A hand-folded quadcopter arm must click into its open and folded positions. A small plunger in the arm does this by riding on the fixed 7 mm pivot about which the arm turns. Measured from the pivot's axis, the pivot has two vee notches 0.8 mm deep with flanks at 30° to the tangent, each 3° beyond the arm's stop, and a 0.3 mm chamfer round its top. The arm guides the plunger in a slot 1.55 mm wide from 3.9 to 6.7 mm, which opens into a chamber 3.3 mm wide and 3.2 mm high. A spring of 3 mm outside diameter pushes inward with 6.5 N from a seat at 14.1 mm. A starting rotor turns the arm with 13 N mm, which the plunger must resist. Before assembly nothing but the arm holds it, and the arm is then lowered over the pivot from above. 800,000 a year.

Acetal suits a small slider that is pressed on plastic at every fold: it slides well and wears slowly. The plunger is a flat T, 3 mm high, which moulds in a simple tool parted at its upper face.

The nose is 1.4 mm wide with a 0.7 mm radius, and runs in the slot with 0.15 mm of play. Seated, its centre lies 3.62 mm from the axis on the notch's flank, not at the bottom. The spring therefore keeps pushing the arm against its stop, and the arm leaves it only against 6.5 x 3.62 x tan 33° = 15 N mm before friction, just above the 13 required.

The head is 3 mm wide and 1.3 mm thick. It takes the spring, and it cannot pass the slot, so the plunger stays in the arm before assembly. A bevel under the nose lets it ride up onto the pivot as the arm comes down. With the head against the slot the tip stands at 2.62 mm, while the pivot's flat top reaches 3.2 mm. With a bevel that ended 0.43 mm behind the tip, at 3.05 mm, the nose would land on the pivot by 0.15 mm, and even over a notch, with the arm at its stop, one corner would catch by about 0.1 mm. The bevel therefore reaches 0.8 mm back from the tip, to 3.42 mm, where it meets the pivot's chamfer 0.2 mm outside the flat top. It rises 1.1 mm, steeper than 45°, so that the pivot pushes the nose outward easily, and the 1.9 mm of the nose's height above it bears on the pivot.

The part in CadQuery (millimetres):

```python
"""Detent. A plunger, about the hinge: its nose rides on the fixed pivot, and its head keeps it in the arm until that is fitted."""

import math
import cadquery as cq

PIVOT_D = 7.0
DETENT_NOSE_R = 0.7
DETENT_H = 3.0
DETENT_HEAD = (7.0, 8.3)
DETENT_HEAD_W = 3.0
NOTCH_DEPTH, NOTCH_RAMP, NOTCH_LEAD = 0.8, 30, 3  # each notch lies past its stop, so the nose presses the arm home

NOTCH_R = PIVOT_D / 2 - NOTCH_DEPTH
DETENT_NOSE = (DETENT_NOSE_R + NOTCH_R * math.cos(math.radians(NOTCH_RAMP))) / math.cos(math.radians(NOTCH_RAMP + NOTCH_LEAD))  # seated on the ramp

front, back = DETENT_HEAD
tip = DETENT_NOSE - DETENT_NOSE_R

lead = (
    cq.Workplane("XZ")
    .polyline([(tip - 0.1, -0.1), (tip + 0.87, -0.1), (tip - 0.1, 1.24)])
    .close()
    .extrude(1, both=True)
)

detent = (
    cq.Workplane("XY")
    .center((tip + back) / 2, 0)
    .slot2D(back - tip, 2 * DETENT_NOSE_R)
    .extrude(DETENT_H)
    .union(
        cq.Workplane("XY")
        .center((front + back) / 2, 0)
        .rect(back - front, DETENT_HEAD_W)
        .extrude(DETENT_H)
    )
    .cut(lead)  # leads it onto the pivot: 0.8 back from the tip and 1.1 up
)

result = detent
```
